Lower end block of a motorised torch lifter. It stands out from a vertical carriage plate. Datum: the plate's front face, its centre line and its lower edge; sizes are sideways, outward, up.

- Plate: 6.6 mm holes at ±22, 10 up.
- Two 16 mm guide shafts at ±42, 30 out. Their ends stand 10 up and have M6 threads.
- Lead screw at 0, 30 out. Its 608 bearing (22 by 7), top face 20 up, must be free to move 1 mm downward.
- Bronze bush for the ram, 34 mm outside and 20 long, at 0, 72 out.
- M12 x 1 switch at +44 and M8 stop screw at −44, both 74 out, adjustable in height.
- Cover: 133 mm between its sides, one M4 screw a side, 53 out, 10 up.
- Sensor cables pass beyond 104 out.
- Load: 860 N downward at the stop.
- 120 a year.

Everything that must run parallel in the lifter starts from this block, so the bores' places matter more than strength. It is milled from 6061 aluminium, 133 by 98 by 20 mm, with all seats cut from the top in one holding.

The shaft seats are 10 mm deep. Below them 10 mm of metal remains, with 6.6 mm holes, so M6 screws from underneath pull each shaft onto its floor.

The bearing seat is 8 mm deep for a 7 mm bearing. That gives the 1 mm of float, and the screw is not squeezed between two fixed ends. An 18 mm hole goes through below it.

The ram's bush has a 34 mm bore through the full 20 mm. In front of it 9 mm of metal remains, which sets the block's depth and keeps it clear of the cables. The threads for plate and cover are tapped into the edges in a jig.

The part in CadQuery (millimetres):

```python
"""Lifter foot. Outward is -y, counted from the back of the 12 mm carriage plate: its front face, the brief's datum, lies at y = -12."""

import cadquery as cq

SIDES = (-1, 1)
CLEAR = {3: 3.4, 4: 4.5, 5: 5.5, 6: 6.6, 8: 9, 10: 11, 12: 13.5}  # ISO 273 clearance holes
LEAD_IN = 0.5
PLATE_T = 12
CARRIAGE_W = 136
HOOD_T = 1.5
HOOD_SCREW_Y = -65
BLOCK_T = 20
BLOCK_FRONT = -110
BLOCK_SCREW_X = 22
SCREW_Y = -42
SHAFT_X = 42
SHAFT_D = 16
SHAFT_SEAT = 10
FOOT_BEARING = (8, 22, 7)
FOOT_FLOAT = 1  # a bearing at the lead screw's upper end locates it; this one slides in an H7 seat
LIFT_SWITCH = (44, -86)
LIFT_STOP = (-44, -86)
RAM_Y = -84
RAM_BUSH_D = 34

SHAFTS = [(a * SHAFT_X, SCREW_Y) for a in SIDES]

# The blank
foot = cq.Workplane(origin=(0, BLOCK_FRONT, 0)).box(
    CARRIAGE_W - 2 * HOOD_T, -PLATE_T - BLOCK_FRONT, BLOCK_T, centered=(True, False, False)
)

# Bores from the top face, each with its lead-in
foot = (
    foot.faces(">Z").workplane(origin=(0, 0, BLOCK_T))
    .pushPoints(SHAFTS).cboreHole(CLEAR[6], SHAFT_D, BLOCK_T - SHAFT_SEAT)
    .faces(">Z").workplane(origin=(0, 0, BLOCK_T))
    .pushPoints([(0, SCREW_Y)]).cboreHole(18, FOOT_BEARING[1], FOOT_BEARING[2] + FOOT_FLOAT)
    .faces(">Z").workplane(origin=(0, 0, BLOCK_T))
    .pushPoints([(0, RAM_Y)]).hole(RAM_BUSH_D)
    .faces(">Z").edges("%CIRCLE").chamfer(LEAD_IN)
)

foot = foot.faces("<Y").edges("|Z").fillet(8)

# The threads for the carriage plate, the hood, the switch and the stop screw
foot = (
    foot.faces(">Y").workplane(origin=(0, -PLATE_T, BLOCK_T / 2))
    .pushPoints([(a * BLOCK_SCREW_X, 0) for a in SIDES]).hole(6, 18)
    .faces("<X").workplane(origin=(0, HOOD_SCREW_Y, BLOCK_T / 2)).hole(4, 9)
    .faces(">X").workplane(origin=(0, HOOD_SCREW_Y, BLOCK_T / 2)).hole(4, 9)
    .faces(">Z").workplane(origin=(0, 0, BLOCK_T)).pushPoints([LIFT_SWITCH]).hole(12)
    .faces(">Z").workplane(origin=(0, 0, BLOCK_T)).pushPoints([LIFT_STOP]).hole(8)
)

result = foot
```
